This piece joins the waist, motor and legs of a 150 mm clockwork robot. Datum: middle of the waist plane, y forward, z up.

The torso stands on it, 46 wide, back at y −14, sides to y 14, breast at y 19.3. Four torso tabs, 3 wide, come down at x ±9 in line with the front and back walls. Two motor plates, 0.46 thick, have inner faces at x ±9 and tabs 3 wide at y −6 and 8.

Each leg's outer channel spans y ±9, with open edges at x ±14.25. Its tabs, 4.2 wide at z −12 and −42.4, fold over toward the middle; its ledges push up under the waist beyond y ±9. A torso apron 16.6 wide hangs into each leg at x ±23, and two tabs of the channel hook into it. A walking rod, 0.6 thick and 3 wide, comes down through the waist and works inside each leg at x ±15.9. The feet's tops are at z −49.5, slotted 0.5 × 3.3 at x ±14.1, y ±6.2.

One foot may take 10 N sideways. Decorated, indoors, 16,000 a year.

The push on a foot bends the leg at the waist, so I want no joint on its inner side there. The fold alone is no match for 10 N: 17.25 × 0.25² / 4 × 280 MPa is 75 N mm, which is little over 1 N at the sole, 56 below. The channel has to share the load, with its ledges under the floor when the foot is pushed outward and its tabs in the apron when it is pushed inward. Floor and both inner leg plates are one piece of 0.25 mm DC01, coloured flat and folded in a progressive die.

The floor is cut away from x 13.2 outward over y ±9.2. That lets the torso's aprons and the walking rods into the legs and leaves strips in front and behind for the channels' ledges to bear on. The leg plates fold down at x 14 and are 17.25 wide. Flaps on their edges wrap 0.2 outside the channel walls and stop them spreading. I leave 4.7 between the lower and upper flap so that the channel's 4.2 tab can pass, and end the upper flap below the other tab.

Two tabs at each plate's foot go through the foot's slots. Between the legs, lips 2.4 high hide the torso's lower edge: one behind and two in front, split at the breastbone where a single lip could not fold. Slots take the motor and torso tabs.

The part in CadQuery (millimetres):

```python
"""Base. The torso's floor, with the inner plates of both legs folded down from it."""

from math import atan2, cos, degrees, radians, sin, tan
import cadquery as cq

TIN = 0.25
BEND = 0.2  # inside radius of its folds
TAB_W, TAB_REACH = 3, 1.5
SLOT_SIDE, SLOT_END = 0.125, 0.15  # room round a tab in its slot
TORSO_W, BACK_Y, CHEST_Y, BREAST_Y = 46, -14, 14, 19.5
WAIST_Z = 56
WAIST_TAB_X = 9
LIP_H, LIP_SPLIT = 2.4, 0.5
LEG_IN = 14
LEG_D = 18
LEG_RELIEF = 0.6
FLAP_ZS, FLAP_W = ((6.6, 11.3), (16, 41.5)), 3.25
ANKLE_TAB_Y = 6.2
FOOT_H = 6.5
PLATE_T = 0.46
PLATE_X = 9
PLATE_TAB_YS = (-6, 8)
SIDE = TORSO_W / 2
CHEST_ANGLE = degrees(atan2(BREAST_Y - CHEST_Y, SIDE))
X, Y, Z = cq.Vector(1, 0, 0), cq.Vector(0, 1, 0), cq.Vector(0, 0, 1)


def polar(r, angle, centre=(0, 0)):
    return centre[0] + r * cos(radians(angle)), centre[1] + r * sin(radians(angle))


def flange(seat, width, straight, length, t=TIN, r=BEND, corner=0.5):
    """A strip that runs straight out of the seat, bends through a right angle and goes on for length."""
    root, out, over = seat
    centre = (r, straight)
    profile = (
        cq.Workplane(cq.Plane(root, over, over.cross(out)))
        .workplane(offset=-width / 2)
        .moveTo(-t, 0)
        .lineTo(0, 0)
    )
    if straight:
        profile = profile.lineTo(0, straight)
    strip = (
        profile.threePointArc(polar(r, 135, centre), (r, straight + r))
        .lineTo(r + length, straight + r)
        .lineTo(r + length, straight + r + t)
        .lineTo(r, straight + r + t)
        .threePointArc(polar(r + t, 135, centre), (-t, straight))
        .close()
        .extrude(width)
    )
    if corner:
        strip = (
            strip.faces(cq.selectors.DirectionMinMaxSelector(over))
            .edges(cq.selectors.ParallelDirSelector(out))
            .fillet(corner)
        )
    return strip


def tab(seat, width=TAB_W, grip=TIN, reach=TAB_REACH):
    """A tab that is folded over what lies within grip of its root."""
    return flange(seat, width, grip - BEND, reach)


def slot(seat, width=TAB_W, t=TIN, grip=TIN, behind=SLOT_SIDE, ahead=SLOT_SIDE, deep=0.3):
    """The room for the tab of a seat in the sheet that it passes."""
    root, out, over = seat
    return (
        cq.Workplane(cq.Plane(root, over, out))
        .workplane(offset=-deep)
        .center(-t - behind, 0)
        .box(behind + t + ahead, width + 2 * SLOT_END, grip + 2 * deep, centered=(False, True, False))
    )


def fold_slot(seat, t=TIN):
    """A slot that runs right through the fold beside it."""
    return slot(seat, behind=1, deep=BEND + 0.1, t=t)


def chest_point(x, inset, z):
    """A point on a face of the chest, and the way out there."""
    out = cq.Vector(*polar(1, 90 - CHEST_ANGLE * x / abs(x)), 0)
    return cq.Vector(x, BREAST_Y - abs(x) * tan(radians(CHEST_ANGLE)), z) - out * inset, out


CHEST_SEATS = [(point, -Z, -out) for point, out in (chest_point(s * WAIST_TAB_X, TIN, 0) for s in (-1, 1))]
BACK_SEATS = [((s * WAIST_TAB_X, BACK_Y + TIN, 0), -Z, Y) for s in (-1, 1)]
PLATE_SEATS = [((s * PLATE_X, y, 0), -Z, X * -s) for s in (-1, 1) for y in PLATE_TAB_YS]
LEG_H = WAIST_Z - FOOT_H

hip, plate_w = LEG_IN - BEND, LEG_D - 2 * (TIN + SLOT_SIDE)

leg_room = (
    cq.Workplane("XY")
    .pushPoints([(s * (hip - LEG_RELIEF + SIDE / 2), 0) for s in (-1, 1)])
    .box(SIDE, LEG_D + 2 * BEND, 4 * TIN)
    .edges("|Z")
    .fillet(TIN)
)
base = (
    cq.Workplane("XY")
    .polyline([(SIDE, BACK_Y), (SIDE, CHEST_Y), (0, BREAST_Y), (-SIDE, CHEST_Y), (-SIDE, BACK_Y)])
    .close()
    .extrude(-TIN)
    .edges("|Z")
    .fillet(BEND + TIN)
    .cut(leg_room)
)

lips, plates, flaps, tabs = [flange(((0, BACK_Y, 0), -Y, Z), 2 * hip, 0, LIP_H - BEND, corner=0.8)], [], [], []
for s in (-1, 1):
    point, out = chest_point(s * (hip + LIP_SPLIT) / 2, 0, 0)
    lips.append(flange((point, out, Z), (hip - LIP_SPLIT) / cos(radians(CHEST_ANGLE)), 0, LIP_H - BEND, corner=0.8))
    plates.append(flange(((s * (hip - LEG_RELIEF), 0, -TIN), X * s, -Z), plate_w, LEG_RELIEF, LEG_H - TIN - BEND, corner=0))
    for e in (-1, 1):
        for low, high in FLAP_ZS:
            root = (s * (LEG_IN + TIN), e * plate_w / 2, (low + high) / 2 - WAIST_Z)
            flaps.append(flange((root, Y * e, X * s), high - low, (LEG_D - plate_w) / 2, FLAP_W, corner=0.8))
        tabs.append(tab(((s * LEG_IN, e * ANKLE_TAB_Y, -LEG_H), -Z, X * -s)))
for piece in lips + plates + flaps + tabs:
    base = base.union(piece)

motor = [slot(seat, t=PLATE_T) for seat in PLATE_SEATS]
for room in motor + [fold_slot(seat) for seat in CHEST_SEATS + BACK_SEATS]:
    base = base.cut(room)

result = base
```
